A toy helicopter gets a tail light that isn't wired but should catch daylight and look red and glassy.

It pushes onto a round acetal stud, 4.8 mm across and 1.7 mm high, with a 3.2 mm bore through it. The stud stands on a flat bracket. Beside it, 8 mm from the stud's centre, is the centre of a turning spacer 7.4 mm across, which the light must not touch.

There is no load but a child's fingers, pushing it on and prising it off. It may then stay on for a year. Indoor use; 500,000 a year.

The look calls for a clear plastic, and polycarbonate is tough enough for play. Its weakness is cracking under steady stress, so the grip on the stud is light: a 4.75 mm socket on 4.8 mm. If the lamp took all of that, its strain would be 0.05 / 4.8 = 1 %. The hollow stud gives way too and takes a share. A year's stand on the stud still has to be tested.

The cap is 7.8 mm across, 0.4 mm clear of the spacer, and 3.2 mm high. The socket is 1.8 mm deep, so the cap seats before the stud touches bottom, and it opens to 5.0 mm as a lead-in. A round recess 0.4 mm deep in the face gives the ringed look and leaves 1.0 mm over the socket.

It is injection moulded from dried material in a polished cavity, with 1° of draft, and gated at the foot.

The model, in CadQuery:

```python
"""Lamp. A round cap with a ringed face, which grips a stud."""

import cadquery as cq

U = 8
PLAY = 0.2
THICK = U - PLAY
STUD, STUD_HEIGHT = 4.8, 1.7
DRAFT = 1
POCKET_FILLET = 0.3
LAMP_HEIGHT, LAMP_RECESS = 3.2, 0.4
LAMP_GRIP = 0.05  # light, as polycarbonate cracks under steady stress

tight, depth = (STUD - LAMP_GRIP) / 2, STUD_HEIGHT + PLAY / 2
cap = (
    cq.Workplane("XY")
    .circle(THICK / 2)
    .extrude(LAMP_HEIGHT, taper=DRAFT)
    .faces(">Z")
    .edges()
    .fillet(POCKET_FILLET)
)

# the stud's seat and its lead-in
seat = (
    cq.Workplane("XZ")
    .polyline([(0, 0), ((STUD + PLAY) / 2, 0), (tight, PLAY), (tight, depth), (0, depth)])
    .close()
    .revolve(360, (0, 0, 0), (0, 1, 0))
)

result = cap.cut(seat).faces(">Z").workplane(origin=(0, 0, 0)).hole(STUD, LAMP_RECESS)
```
